The mast of a pneumatic lift assist turns endlessly under its rail trolley. This standing piece carries the mast and leads compressed air into it. Heights are measured downwards from the trolley's pin.

- Pin 16 mm, in a clevis with a 16 mm gap that runs from 22 mm above the pin to 22 mm below it. The mast swings 17° on the pin.
- Air enters through a G1/4 banjo fitting at 44 mm and leaves to all sides at 95 mm, into a ring groove of the turning housing, whose top lies at 63 mm.
- Bearings: 6005 (25 mm bore) from 65 to 77 mm; O-rings for a 25 mm journal at 82 and 108 mm; thrust bearing 51104 (20 mm bore) from 113 to 123 mm; 6004 (20 mm bore) from 133 to 145 mm; below it a bearing nut M20 x 1.
- Hanging load 0.9 kN, air at 6 bar.
- 150 a year.

I start from 46 mm hexagon bar, because the flats left at the top give the banjo a seat and a spanner a hold. The rest is turned: a 25 mm journal for the upper bearing and both seals, then a 20 mm stem for the lower bearings and the nut.

A 15 mm tang enters the clevis, with an eye reamed for the pin. The hexagon's top falls away by 3 mm at its corners, so that it clears the clevis through the swing.

An 11.8 mm bore rises from the foot to the inlet, and a G1/4 plug closes it. A 6 mm cross hole lets the air out on two sides. Its mouths pass the upper O-ring when the spindle goes into the housing, and sharp edges could cut it: they are rounded by 0.5 mm and polished. The thinnest section is the thread relief, 18.4 mm around a 13.2 mm thread: 900 N on 130 mm² is 7 MPa. 42CrMo4 leaves plenty for shocks, and nickel plating protects journal and air ways.

The part in CadQuery (millimetres):

```python
"""Spindle. Z points up from the underside of the hexagon; the pin's axis lies at Z = 62."""

from math import cos, radians, tan
import cadquery as cq

BRIDGE_Z = 2245
PIN_D = 16
PIN_DROP = 32
EYE_W = 15
PIN_Z = BRIDGE_Z - PIN_DROP
SWIVEL_Z, HEX_AF, HEX_H, TANG_D, TANG_OVER = 2151, 46, 34, 34, 16
HEX_CONE = 3  # the hexagon's top falls away, so that the mast swings 17 degrees on its pin before it meets the clevis
JOURNAL_D, STEM_D, RADIAL_Z, THRUST_Z, LOWER_Z, SPINDLE_FOOT = 25, 20, -15, -61, -83, -95
INLET_Z = 18
INLET_ANGLE = 30
OUTLET_Z = -33
G14 = 13.16  # ISO 228 pipe thread
BORE = 50
TAP_DRILL = {G14: 11.8}
POINT = tan(radians(31)) / 2  # a drill's point, in diameters


def tapped(size, length, depth):
    """A tapped hole with its drill's point, as a solid that runs up from the origin."""
    d = TAP_DRILL[size]
    return (
        cq.Workplane("XZ")
        .polyline([(0, 0), (size / 2, 0), (size / 2, length), (d / 2, length), (d / 2, depth), (0, depth + POINT * d)])
        .close()
        .revolve(360, (0, 0), (0, 1))
    )


EYE_Z = PIN_Z - SWIVEL_Z
STEM_TOP = THRUST_Z + 11
SPINDLE_STEM = [(STEM_D / 2 - 1, SPINDLE_FOOT), (STEM_D / 2, SPINDLE_FOOT + 1), (STEM_D / 2, STEM_TOP), (JOURNAL_D / 2 - 0.6, STEM_TOP),
                (JOURNAL_D / 2, STEM_TOP + 2), (JOURNAL_D / 2, RADIAL_Z + 12), (15.5, RADIAL_Z + 12), (15.5, 0), (22, 0), (27, 2)]
SPINDLE_HEAD = [(27, HEX_H - HEX_CONE), (TANG_D / 2, HEX_H), (TANG_D / 2, EYE_Z + TANG_OVER - 6), (TANG_D / 2 - 6, EYE_Z + TANG_OVER)]
SPINDLE_RELIEF = (LOWER_Z + 1, 18.4, 2)  # middle, diameter, width

spindle = (
    cq.Workplane("XZ")
    .polyline([(0, SPINDLE_FOOT), *SPINDLE_STEM, *SPINDLE_HEAD, (0, EYE_Z + TANG_OVER)])
    .close()
    .revolve(360, (0, 0), (0, 1))
)
hexagon = cq.Workplane("XY").polygon(6, HEX_AF / cos(radians(30))).extrude(100, both=True)
spindle = spindle.intersect(hexagon)

cheek_y = (EYE_W / 2 + TANG_D) / 2
cheeks = (
    cq.Workplane("XY", origin=(0, 0, HEX_H))
    .pushPoints([(0, -cheek_y), (0, cheek_y)])
    .rect(2 * TANG_D, TANG_D - EYE_W / 2)
    .extrude(100 - HEX_H)
)
spindle = spindle.cut(cheeks)

relief_z, relief_d, relief_width = SPINDLE_RELIEF
relief = cq.Workplane("XY", origin=(0, 0, relief_z)).circle(BORE).circle(relief_d / 2).extrude(relief_width / 2, both=True)
spindle = spindle.cut(relief)

pin_hole = cq.Workplane("XZ", origin=(0, 0, EYE_Z)).circle(PIN_D / 2).extrude(EYE_W, both=True)
bore = tapped(G14, 12.5, INLET_Z - SPINDLE_FOOT + 1).translate((0, 0, SPINDLE_FOOT))
outlet = cq.Workplane("XZ", origin=(0, 0, OUTLET_Z)).circle(6 / 2).extrude(JOURNAL_D, both=True)
inlet = (
    tapped(G14, 12, 19)
    .rotate((0, 0, 0), (0, 1, 0), -90)
    .translate((HEX_AF / 2, 0, INLET_Z))
    .rotate((0, 0, 0), (0, 0, 1), INLET_ANGLE)
)
spindle = spindle.cut(pin_hole).cut(bore).cut(outlet).cut(inlet)

# The cross hole's mouths pass the upper O-ring, so they are rounded, and polished too.
spindle = (
    spindle.edges()
    .filter(lambda edge: abs(edge.Center().z - OUTLET_Z) < 4 and abs(edge.Center().y) > STEM_D / 2)
    .fillet(0.5)
)

result = spindle
```
